Please draw the shaft for our turbomolecular pump. It turns at 48,000 rpm and carries everything that spins, 0.86 kg in all, through 5 g bumps.

Zero is the underside of the upper bearing, with plus towards the inlet:
- **Upper bearing:** 12 mm bore, 8 mm high, inner ring 17.1 mm outside.
- **Seal collar:** 11.99 mm bore, pressed on from +8 to +13.5, standing on that inner ring.
- **Rotor:** 10.2 mm hub bore. The collar centres it, so the shaft mustn't.
- **Rotor nut:** M8, over a spring washer, from +48 to +57.2. At 7 N·m it clamps rotor, collar and bearing together.
- **Motor magnet:** two poles across, 12.02 mm bore with a 0.9 mm chamfer at its upper end, bonded on from -40 to -15.
- **Lower bearing:** 8 mm bore, from -79 to -72, inner ring 12.5 mm outside.
- **Balance nut:** M6, 8.5 mm long, directly below that.

Motor torque is 0.057 N·m. Fore-vacuum with dry purge gas; 300 a year.

Everything threads on from one end or the other, so the diameters fall away from a 15 mm stop between magnet and upper bearing. The shaft is 148 mm long, turned from 420 stainless, hardened and ground. That steel is magnetic, which lets the magnet's flux cross the shaft.

- **Stop:** the M8 nut pulls 7 / (0.2 × 0.008) = 4.4 kN. This lands on a ring of 12.6 to 14.6 mm, at about 100 MPa.
- **Bearing seats:** 12.009 and 8.007 mm at most, ground to h5, for a light press fit.
- **Magnet seat:** 12 mm, which leaves 0.01 mm all round for the adhesive.
- **Shank:** 10 mm through the rotor, 0.1 mm clear all round, so only the collar centres it.
- **Studs:** M8 above and M6 below, left soft, each with a 2 mm relief so that the thread can run out. The upper relief is 6.2 mm across: 4,400 N / 30 mm² = 147 MPa.

The part in CadQuery (millimetres):

```python
"""Shaft. Zero is its lower end, plus towards the inlet; the upper bearing's underside is at 88.5.

The bearings' z and the names in _Z are heights over the pump's underside.
"""

import cadquery as cq

EDGE, FINE = 0.5, 0.3  # chamfers
LOWER = dict(z=33, bore=8, d=22, h=7, ball=4, inner_land=12.5, outer_land=17.6)  # bearing 608; z is its underside
UPPER = dict(z=112, bore=12, d=28, h=8, ball=4.8, inner_land=17.1, outer_land=23.2)  # bearing 6001
LOWER_Z, UPPER_Z = LOWER["z"], UPPER["z"]
LOWER_SEAT, UPPER_SEAT, ROOT = LOWER["bore"] + 0.007, UPPER["bore"] + 0.009, 0.2  # upper limits of k5
LOWER_STUD, LOWER_STUD_L, UPPER_STUD, UPPER_STUD_L = 6, 10, 8, 12
RELIEFS, RELIEF_W = {LOWER_STUD: 4.6, UPPER_STUD: 6.2}, 2
COLLAR_H = 9
COLLAR_Z = UPPER_Z + UPPER["h"]
SPIGOT_H = 3
SHANK_D = 10
NUT_Z = 160
COLLAR_FLOOR = COLLAR_H - SPIGOT_H - EDGE
CORE_H = 25
CORE_Z = 72
SHAFT_D, STOP_D = 12, 15
SHAFT_Z = LOWER_Z + EDGE - LOWER_STUD_L
SHAFT_OUT = [(d, z - SHAFT_Z, *c) for d, z, *c in [
    (LOWER_STUD, SHAFT_Z, 0.7), (LOWER_STUD, LOWER_Z + EDGE), (LOWER_SEAT, LOWER_Z + EDGE, FINE), (LOWER_SEAT, LOWER_Z + LOWER["h"], ROOT),
    (SHAFT_D, LOWER_Z + LOWER["h"], FINE), (SHAFT_D, CORE_Z + CORE_H, EDGE), (STOP_D, CORE_Z + CORE_H), (STOP_D, UPPER_Z, ROOT),
    (UPPER_SEAT, UPPER_Z, ROOT), (UPPER_SEAT, COLLAR_Z + COLLAR_FLOOR, FINE), (SHANK_D, COLLAR_Z + COLLAR_FLOOR, FINE),
    (SHANK_D, NUT_Z - EDGE, FINE), (UPPER_STUD, NUT_Z - EDGE), (UPPER_STUD, NUT_Z - EDGE + UPPER_STUD_L, 0.9)]]
SHAFT_L = SHAFT_OUT[-1][1]


def corner(profile, i):
    """Corner i of a profile as (radius, z): one point, or the two ends of its chamfer."""
    before, here, after = (cq.Vector(p[0] / 2, p[1]) for p in (profile[k % len(profile)] for k in (i - 1, i, i + 1)))
    ends = [here + (p - here).normalized() * size for size in profile[i][2:] for p in (before, after)]
    return [(p.x, p.y) for p in ends or [here]]


profile = [(0, 0), *SHAFT_OUT, (0, SHAFT_L)]
shaft = (
    cq.Workplane("XZ")
    .polyline([p for i in range(len(profile)) for p in corner(profile, i)])
    .close()
    .revolve(360, (0, 0, 0), (0, 1, 0))
)
for stud, z in ((LOWER_STUD, LOWER_STUD_L - RELIEF_W), (UPPER_STUD, SHAFT_L - UPPER_STUD_L)):
    relief = cq.Workplane("XY", origin=(0, 0, z)).circle(stud / 2).circle(RELIEFS[stud] / 2).extrude(RELIEF_W)
    shaft = shaft.cut(relief)

result = shaft
```
